Design the stud to which the owner of a 48 V battery pack bolts an inverter cable. A pack has four, so we need 800 a year. One stud may have to pass the full 150 A.

The stud sits in a nylon insulator, in a hexagon pocket 16.1 mm across flats with corner radii of 2.1 mm. Take the pocket's floor as datum. The nylon ends 10 mm in front of it, and the cable lug must bear on metal, not on nylon. In front go one M10 lug and a nut 8 mm high, tightened with 10 N m.

Behind the floor is a 14 mm bore. In it a tubular brass neck, 13.8 mm outside and 10.2 mm inside, ends level with the floor. The neck belongs to a long nut whose M10 thread starts 19.5 mm behind the floor. Tightened with 20 N m, it presses the neck against your part, and the current passes there. A bolt from the rear fills this thread up to 37.2 mm behind the floor.

The pack stands in a dry room at 5 to 35 °C.

Current should cross flat metal faces, and the threads should only clamp. A hexagon collar does this: the lug bears on its front and the neck on its back. At the neck's end 150 A meets 68 mm², or 2.2 A/mm².

The stud is turned from brass hexagon bar of 16 mm, so the collar's flats need no milling. Brass conducts well enough here and cuts freely. The collar's corners are turned down to 17.8 mm, since the bar's full 18.5 mm would jam in the pocket's rounded corners. It is 11 mm long and stands 1 mm in front of the nylon.

The outer end projects 15 mm, which leaves 7 mm for lug and washer beside the nut. A relief of 7.8 mm diameter, 2.5 mm long, lets the thread finish at the collar, so the nut can close on a thin lug.

The shank ends 33 mm behind the datum. That gives 13.5 mm in the long nut's thread and leaves 4.2 mm to the bolt. Its own thread starts 7.5 mm before the nut's, so the neck can be drawn fully home.

The model, in build123d:

```python
"""Terminal stud. Stud M10 for the inverter's lugs, with a shank through the panel; turned from hexagon bar.
z = 0 is the front of the pack's panel, 6 mm behind the pocket's floor; +z points out toward the lug."""

from math import radians, tan
from build123d import *

HEX_FACE, HEX_CORNERS, HEX_CHAMFER = 0.96, 1.16, 30  # bearing face and corners as parts of the flats; degrees
TERMINAL_D = 10
COLLAR_AF, COLLAR_D, COLLAR_Z, COLLAR_TOP = 16, 17.8, 6, 17
STUD_TIP, STUD_TAIL, STUD_CHAMFER, RELIEF_D, RELIEF_L = 32, -27, 1, 7.8, 2.5


def hexagon(flats, height, corners=None):
    """A hexagon prism on z = 0 with chamfered corners."""
    inner, outer = HEX_FACE * flats / 2, (corners or HEX_CORNERS * flats) / 2
    slope = (outer - inner) * tan(radians(HEX_CHAMFER))
    with BuildPart() as prism:
        with BuildSketch():
            RegularPolygon(flats / 2, 6, major_radius=False)
        extrude(amount=height)
        with BuildSketch(Plane.XZ):
            Polygon((0, 0), (inner, 0), (outer, slope), (outer, height - slope), (inner, height), (0, height), align=None)
        revolve(axis=Axis.Z, mode=Mode.INTERSECT)
    return prism.part


collar = hexagon(COLLAR_AF, COLLAR_TOP - COLLAR_Z, COLLAR_D)
r, neck = TERMINAL_D / 2, RELIEF_D / 2
with BuildPart() as stud:
    with BuildSketch(Plane.XZ):
        Polygon((0, STUD_TAIL), (r - STUD_CHAMFER, STUD_TAIL), (r, STUD_TAIL + STUD_CHAMFER), (r, COLLAR_TOP), (neck, COLLAR_TOP),
                (neck, COLLAR_TOP + RELIEF_L), (r, COLLAR_TOP + RELIEF_L), (r, STUD_TIP - STUD_CHAMFER), (r - STUD_CHAMFER, STUD_TIP), (0, STUD_TIP), align=None)
    revolve(axis=Axis.Z)
    with Locations((0, 0, COLLAR_Z)):
        add(collar)

result = stud.part
```
